Two of these per robot, 2,000 a year. Each holds the outer ring of a thin crossed-roller bearing, 86 mm outside and 8 wide, in one prong of an aluminium wrist fork. The bearing sits in a plain bore, and a shim ring, 81 × 86, lies on it. The shim's upper face is level with the floor of a round pocket, 125 mm across. That floor is the datum.

Inside the bearing turns a hub of 70 mm. The bearing's inner ring is 75 outside and must stay free. Above, the teeth of a gear turn from 9.7 mm upward. A pinion, 15.6 mm across, comes in from the side, with its axis 3.5 mm above the floor. Its axis passes 22 mm beside the joint's axis, and it ends 44 mm short of the point nearest to that axis.

Thrust along the joint is about 1.5 kN at the peak. The chamber is filled with grease.

A flat ring does this, because shim and floor are level: it lies on the floor and overhangs the shim. It is laser-cut from 4 mm S235 and tumbled, with no machining.

The bore is 81, so the ring covers the shim's full 2.5 mm width and stays 3 mm clear of the bearing's inner ring. The outside is 106, well inside the pocket.

The pinion would run into a full ring, since its underside lies below the floor's level. So a mouth 32 mm wide is cut out where it enters. Nine M3 screws on a 96 circle, 36° apart, hold the rest, and the tenth place falls in the mouth.

At 1.5 kN the overhang bends about the screw circle, 6.25 mm away. Spread over some 270 mm, that is 35 N mm per millimetre, or 13 MPa. Ring and screw heads together rise 7 mm, which leaves 2.7 under the gear's teeth.

The model, in build123d:

```python
"""J5 clamp ring. Lies flat on the prong's floor, and bears through its shim on the outer ring of a J5 bearing."""

import math
from collections import namedtuple
from build123d import *

Metric = namedtuple("Metric", "pitch clearance head counterbore key")
METRIC = {3: Metric(0.5, 3.4, 5.5, 6, 2.5), 4: Metric(0.7, 4.5, 7, 8, 3), 5: Metric(0.8, 5.5, 8.5, 10, 4), 6: Metric(1, 6.6, 10, 11, 5),
          8: Metric(1.25, 9, 13, 14, 6), 10: Metric(1.5, 11, 16, 17, 8), 12: Metric(1.75, 13.5, 18, 20, 10), 16: Metric(2, 18, 24, 26, 14)}
WRIST_BEARING = (70, 86, 8)


def polar(r, angle):
    return r * math.cos(math.radians(angle)), r * math.sin(math.radians(angle))


def ring(pcd, n, staggered=False):
    return [polar(pcd / 2, 360 * (k + staggered / 2) / n) for k in range(n)]


def moved(place, points):
    return [tuple((place * Pos(*p)).position)[:2] for p in points]


CENTRE = [(0, 0)]


def disc(d, z0, z1, mode=Mode.ADD, at=CENTRE):
    with Locations(*[(x, y, (z0 + z1) / 2) for x, y in at]):
        Cylinder(d / 2, z1 - z0, mode=mode)


def slab(w, h, r, z0, z1, at=Pos(), taper=0, mode=Mode.ADD):
    """A block with round corners from z0 to z1, which narrows on its way by the angle taper."""
    less = abs(z1 - z0) * math.tan(math.radians(taper))
    with BuildSketch(Plane(at * Pos(0, 0, z0))) as foot:
        RectangleRounded(w, h, r)
    if not taper:
        return extrude(foot.sketch, z1 - z0, mode=mode)
    with BuildSketch(Plane(at * Pos(0, 0, z1))) as top:
        RectangleRounded(w - 2 * less, h - 2 * less, r - less)
    return loft([foot.sketch, top.sketch], ruled=True, mode=mode)


J5_CLAMP_MOUTH, J5_CLAMP_PCD, J5_CLAMP_T = Rot(0, 0, 207), 96, 4  # the hypoid pinion passes the mouth
J5_CLAMP_HOLES = moved(J5_CLAMP_MOUTH, ring(J5_CLAMP_PCD, 10)[1:])

with BuildPart() as clamp:
    disc(J5_CLAMP_PCD + 10, 0, J5_CLAMP_T)
    disc(WRIST_BEARING[1] - 5, 0, J5_CLAMP_T, Mode.SUBTRACT)
    slab(40, 32, 1, 0, J5_CLAMP_T, J5_CLAMP_MOUTH * Pos(J5_CLAMP_PCD / 2, 0), mode=Mode.SUBTRACT)
    disc(METRIC[3].clearance, 0, J5_CLAMP_T, Mode.SUBTRACT, J5_CLAMP_HOLES)

result = clamp.part
```
